The main electrical box of an amphibious rover has a flat lid that is taken off for service. Design the seal under it.

- Box rim: 740 x 400 mm outside, 14 mm wide, flat, with blind M4 threads along its middle, about 80 mm apart.
- Lid: 2 mm aluminium sheet, not stiffened.
- With the screws tightened, lid and rim stand 2 mm apart.
- Rain, spray and a hose from outside; the box's air warms by about 24 K at full power, and a pressure vent in the box's wall keeps it level with the air outside.
- It must survive repeated opening.
- One for each rover, twelve a year, so no special tooling.

A thin lid bows between its screws, so the seal has to be soft enough to follow it. Hard rubber would lift the sheet. Closed-cell foam gives way easily and doesn't soak up water.

I take 3 mm foam and squeeze it to the 2 mm gap, a third of its thickness. That leaves some spring to fill the bow between screws.

Foam alone can't stop the lid at 2 mm. At 1 N m an M4 screw pulls with over 1 kN, and the foam round it pushes back with only about 100 N, so it would be crushed at the screws and the lid would bow up between them. So each hole takes a stainless spacer 7 mm across, 4.3 mm in the bore and 2 mm long, which the screw clamps between lid and rim. The holes are cut at 6.5 mm, so the foam grips the spacers and none drops into the box when the lid comes off.

The frame copies the rim, 740 x 400 mm and 14 mm wide. Twenty-eight holes of 6.5 mm take the spacers and leave 3.75 mm of foam on each side of a hole, so the inner strip runs on unbroken past every screw. The threads below are blind, so water that follows a screw stops there.

It is cut by water jet in one piece, with no joints at the corners to leak. A laser is ruled out: the foam is nitrile, which is commonly blended with PVC and then gives off hydrogen chloride as it burns. For twelve a year a cutting die would make no sense.

CAD program (FreeCAD, mm):

```python
"""Power gasket."""

import math

import FreeCAD as App
import Part
from FreeCAD import Vector

SPACER_HOLE = 6.5  # grips a spacer 7 across, 4.3 in the bore and 2 long, which keeps lid and rim apart
FOAM = 3
RIM_WIDE = 14
POWER_BOX = (740, 400, 159)


def rounded_block(length, width, thick, radius):
    block = Part.makeBox(length, width, thick, Vector(-length / 2, -width / 2, -thick / 2))
    upright = [e for e in block.Edges if e.BoundBox.ZLength > thick / 2]
    return block.makeFillet(radius, upright)


def lid_screws(size):
    """Round the rim, 90 apart at most."""
    half = [side / 2 - RIM_WIDE / 2 for side in size[:2]]
    xs, ys = ([h * (2 * k / math.ceil(h / 45) - 1) for k in range(math.ceil(h / 45) + 1)] for h in half)
    return [(x, y) for x in xs for y in ys if x in (xs[0], xs[-1]) or y in (ys[0], ys[-1])]


def border(size, thick, holes):
    """holes are (diameter, depth from the top)."""
    ring = rounded_block(size[0], size[1], thick, 3)
    ring = ring.cut(rounded_block(size[0] - 2 * RIM_WIDE, size[1] - 2 * RIM_WIDE, thick, 4))
    for diameter, deep in holes:
        ring = ring.cut([
            Part.makeCylinder(diameter / 2, deep, Vector(x, y, thick / 2 - deep))
            for x, y in lid_screws(size)
        ])
    return ring


size = POWER_BOX

result = border(size, FOAM, [(SPACER_HOLE, FOAM)])
Part.show(result)
```
